Four posts in each robot, 400 a year, hold up its lid and at the same time clamp the straps of the water tank. Each stands on a strap foot 1.9 mm thick, over an M5 nut set in the rail below with 12 mm of thread; from the top of that foot it is 123.35 mm to the lid's underside, where an M3 screw comes down and reaches 6 mm into the post. The strap's upright leg stands 14 mm from the post's axis. The full tank weighs 5.7 kg, so if the robot tips over the posts together hold 56 N; it is damp under the lid.

The load is small, about 14 N a post, so handling decides the shape. It has to be tightened down beside an upright leg with an ordinary spanner. Hexagon bar of 9.525 mm across flats offers a grip at any height, and its corners reach only 5.5 mm from the axis, well clear of the leg.

I saw it from 6061 aluminium, which doesn't rust in the damp. The body is 123.35 mm long, and that length sets the lid's height.

An M5 stud, 9 mm long, is cut on the lower end. It passes the strap's foot and leaves 7 mm in the nut. A groove of 3.8 mm at its root lets the thread run out, so the shoulder sits flat and clamps the strap. The upper end is tapped M3 to 9 mm, deeper than the screw reaches.

CAD program (CadQuery, mm):

```python
"""Lid post."""

import math

import cadquery as cq

NOSE_Z = 280
LID_Z = 438
THIN = 1.9
RAIL = 25.4
POST_AF = 9.525
POST_STUD = 9

RAIL_Z = NOSE_Z + 6.35  # the rails lie on the front beam
RIVET_HEAD = 1

RAIL_TOP = RAIL_Z + RAIL
STRAP_Z = RAIL_TOP + RIVET_HEAD
LID_POST_L = LID_Z - STRAP_Z - THIN
POST_TAP = 9
POST_RELIEF = (3.8, 1.5)
length = LID_POST_L

result = (
    cq.Workplane("XY")
    .polygon(6, POST_AF / math.cos(math.pi / 6))
    .extrude(length)
    .faces(">Z")
    .workplane()
    .cboreHole(2.5, 3, POST_TAP, POST_TAP + 2)
    .faces("<Z")
    .workplane()
    .circle(POST_RELIEF[0] / 2)
    .extrude(POST_RELIEF[1])
    .faces("<Z")
    .workplane()
    .circle(5 / 2)
    .extrude(POST_STUD - POST_RELIEF[1])
    .faces("<Z")
    .edges()
    .chamfer(0.5)
)
```
